The left wing of a 69 g toy quadcopter needs an edging that takes knocks and carries a string of lights. Datum: x to the right, y forward, z up from the floor. The edging is glued to a flat seat at z = 27 mm, 6.0 mm wide, between the foam wing's outer edge and a step 2.5 mm high. The edge runs from (−3, 14) round a fore lobe reaching y = 88 and x = −107, past a waist near (−82, 1), round a hind lobe reaching y = −80, to (−3, −45).

The ends must clear the upright body, up to 14.7 mm either side of the middle, by 0.2 mm. The string has 17 resin beads, 3 mm across and 1.9 mm high, 20 mm apart on two 0.25 mm wires. A fall from 1 m brings 0.7 J. We need 100,000 a year.

The edging's base is flush with the wing's outer edge. A level craft therefore meets a wall with both at once, and the foam wing shares the blow; only a craft that leans toward the wall meets it with the edging first. So the edging is soft: EVA foam, press-moulded with its flat base down. It is 5.8 mm wide, which leaves 0.2 mm for glue and tolerance at the step, and 4 mm high, so it stands 1.5 mm above the step. Its back is round, so it has no corner to tear and the mould opens straight up. The flanks below the curve lean in slightly for release.

The lights go in from above. A groove 0.8 mm wide and 0.5 mm deep follows the crown and takes both wires side by side. Every 20 mm a dimple 3.3 mm across and 0.9 mm deep locates a bead, which leaves 1 mm of it standing out to be seen. The dimples widen upward so that they release. Both ends are cut to the body's outline with the 0.2 mm gap.

CAD program (CadQuery, mm):

```python
"""Left rim."""

import math
import cadquery as cq

SEAT = 27  # the wing's widest line; shell, head and rims stand on it
GAP = 0.2  # between mouldings that lie side by side
DRAFT = 1
SLOPE = math.tan(math.radians(DRAFT))
WING_EDGE = [
    (3, 14, 0), (36, 63.5, 75), (68, 79.5, 60), (78, 82, 16), (92, 90.5, 13), (108, 79, 12), (105, 62.5, 22),
    (98.5, 51, 28), (94.6, 35, 25), (96.2, 15.5, 17), (80.5, 1, 2.5), (97, -11, 17), (96, -39, 36), (84, -57, 25),
    (76.5, -68, 9), (68, -70.5, 8), (59, -81, 13), (42, -79.5, 22), (3, -45, 0),
]
RIM_W = 5.8
RIM_H = 4
STRING_GROOVE = (0.8, 0.5)  # along the rim's crown, filled with clear glue over the string: width, depth
BEAD_H = 1.9
BEAD_SEAT = (3.3, 0.9)  # a dimple in the crown takes each bead: across, deep
BEAD_Z = SEAT + RIM_H - BEAD_SEAT[1]
BEAD_COUNT = 17
BEAD_PITCH = 20
BEAD_START = 46.5  # along the rim's crown from the neck
BODY = [
    (-67, 6.2, 5, 5.8), (-57, 8.3, 6.3, 7.9), (-47, 11.6, 7.4, 10.5), (-37, 12.7, 7.4, 11.6), (-27, 12.1, 7.4, 12),
    (-17, 11.7, 7.4, 12.3), (-7, 13.7, 7.4, 12.8), (5, 14.7, 7.4, 13), (15, 14, 7.4, 12.3), (21, 12.5, 7.4, 11), (26.5, 10.2, 7.2, 9.3),
]
TAIL_DOME = 7


def evenly(rows, count):
    """Rows at even steps, on curves that pass through the given ones and never overshoot them."""
    steps = [math.hypot(b[0] - a[0], max(abs(v - u) for u, v in zip(a[1:], b[1:]))) for a, b in zip(rows, rows[1:])]
    rates = [[(v - u) / h for u, v in zip(a, b)] for a, b, h in zip(rows, rows[1:], steps)]
    slopes = [rates[0], *([2 * p * q / (p + q) if p * q > 0 else 0 for p, q in zip(a, b)] for a, b in zip(rates, rates[1:])), rates[-1]]
    out = []
    for i in range(count):
        s, k = i * sum(steps) / (count - 1), 0
        while k < len(steps) - 1 and s > steps[k]:
            s, k = s - steps[k], k + 1
        t, h = s / steps[k], steps[k]
        out.append([(1 + 2 * t) * (1 - t) ** 2 * a + t * (1 - t) ** 2 * h * p + t * t * (3 - 2 * t) * b + t * t * (t - 1) * h * q for a, b, p, q in zip(rows[k], rows[k + 1], slopes[k], slopes[k + 1])])
    return out


def stations(wall):
    """Rows of the body, domed at the tail, `wall` inside the skin. The room runs 1 past the open end."""
    near = [(BODY[max(k - 1, 0)], BODY[min(k + 1, len(BODY) - 1)]) for k in range(len(BODY))]
    rows = [(r[0], *(r[i] - wall * math.hypot(1, (b[i] - a[i]) / (b[0] - a[0])) for i in (1, 2, 3))) for r, (a, b) in zip(BODY, near)]
    tip, last = rows[0], rows[-1]
    rounded = [(tip[0] + wall + (TAIL_DOME - wall) * (1 - math.sqrt(1 - f * f)), *(f * v for v in tip[1:])) for f in (0.12, 0.2, 0.3, 0.4, 0.5, 0.6, 0.7, 0.8, 0.87)]
    past = (last[0] + 1, *(v + (v - u) / abs(last[0] - rows[-2][0]) for u, v in zip(rows[-2][1:], last[1:])))
    return evenly(rounded + rows[1:] + [past], 36)


def shell_bed():
    """The right half of the upright room that the shell stands in."""
    side = [(r[1], r[0]) for r in stations(-GAP)]
    return (
        cq.Workplane("XY", origin=(0, 0, SEAT))
        .moveTo(0, side[0][1])
        .lineTo(*side[0])
        .spline(side[1:], includeCurrent=True)
        .lineTo(0, side[-1][1])
        .close()
        .extrude(2 * RIM_H)
    )


def inset_corners(corners, inset):
    """Corners (x, y, radius) of an outline that runs clockwise, moved inward."""
    out = []
    for k, (x, y, r) in enumerate(corners):
        here = cq.Vector(x, y)
        before = (here - cq.Vector(*corners[k - 1][:2])).normalized() if k else None
        after = (cq.Vector(*corners[k + 1][:2]) - here).normalized() if k + 1 < len(corners) else None
        a, b = (cq.Vector(v.y, -v.x) for v in (before or after, after or before))
        moved = here + (a + b) * (inset / (1 + a.dot(b)))
        out.append((moved.x, moved.y, r + math.copysign(1, a.cross(b).z) * inset))
    return out


def wing_edge(inset=0.0):
    """The right half's edge from the neck round to the tail, in lines and arcs."""
    corners = inset_corners(WING_EDGE, inset)
    edge = cq.Workplane("XY", origin=(0, 0, SEAT)).moveTo(*corners[0][:2])
    for before, (x, y, r), after in zip(corners, corners[1:], corners[2:]):
        corner = cq.Vector(x, y)
        u = (cq.Vector(*before[:2]) - corner).normalized()
        v = (cq.Vector(*after[:2]) - corner).normalized()
        half = u.getAngle(v) / 2
        start = corner + u * (r / math.tan(half))
        middle = corner + (u + v).normalized() * (r / math.sin(half) - r)
        end = corner + v * (r / math.tan(half))
        edge = edge.lineTo(start.x, start.y).threePointArc((middle.x, middle.y), (end.x, end.y))
    return edge.lineTo(*corners[-1][:2]).wire().val()


def bead_places(crown):
    """The centre of each light along the rim's crown."""
    stops = [(BEAD_START + k * BEAD_PITCH) / crown.Length() for k in range(BEAD_COUNT)]
    return [(p.x, p.y) for p in (crown.positionAt(s) for s in stops)]


def make_right_rim():
    """A round-backed bumper that carries a string of lights, and lies against the step of the wing's field."""
    crown, flank = wing_edge(RIM_W / 2), RIM_H - 0.45 * RIM_W
    back = RIM_W / 2 - 2 * SLOPE * flank
    profile = (
        cq.Sketch()
        .segment((flank, back), (0, RIM_W / 2))
        .segment((0, -RIM_W / 2))
        .segment((flank, -back))
        .arc((RIM_H, 0), (flank, back))
        .assemble()
        .push([(RIM_H, 0)])
        .ellipse(STRING_GROOVE[1], STRING_GROOVE[0] / 2, mode="s")
        .reset()
    )
    seat = cq.Solid.makeCone(BEAD_SEAT[0] / 2, BEAD_SEAT[0] / 2 + 0.2, BEAD_H)
    seats = (
        cq.Workplane("XY", origin=(0, 0, BEAD_Z))
        .pushPoints(bead_places(crown))
        .eachpoint(lambda loc: seat.moved(loc), True)
    )
    return (
        cq.Workplane(cq.Plane(crown.positionAt(0), (0, 0, 1), crown.tangentAt(0)))
        .placeSketch(profile)
        .sweep(crown, transition="transformed")
        .cut(shell_bed())
        .cut(seats)
    )


result = make_right_rim().mirror("YZ")
```
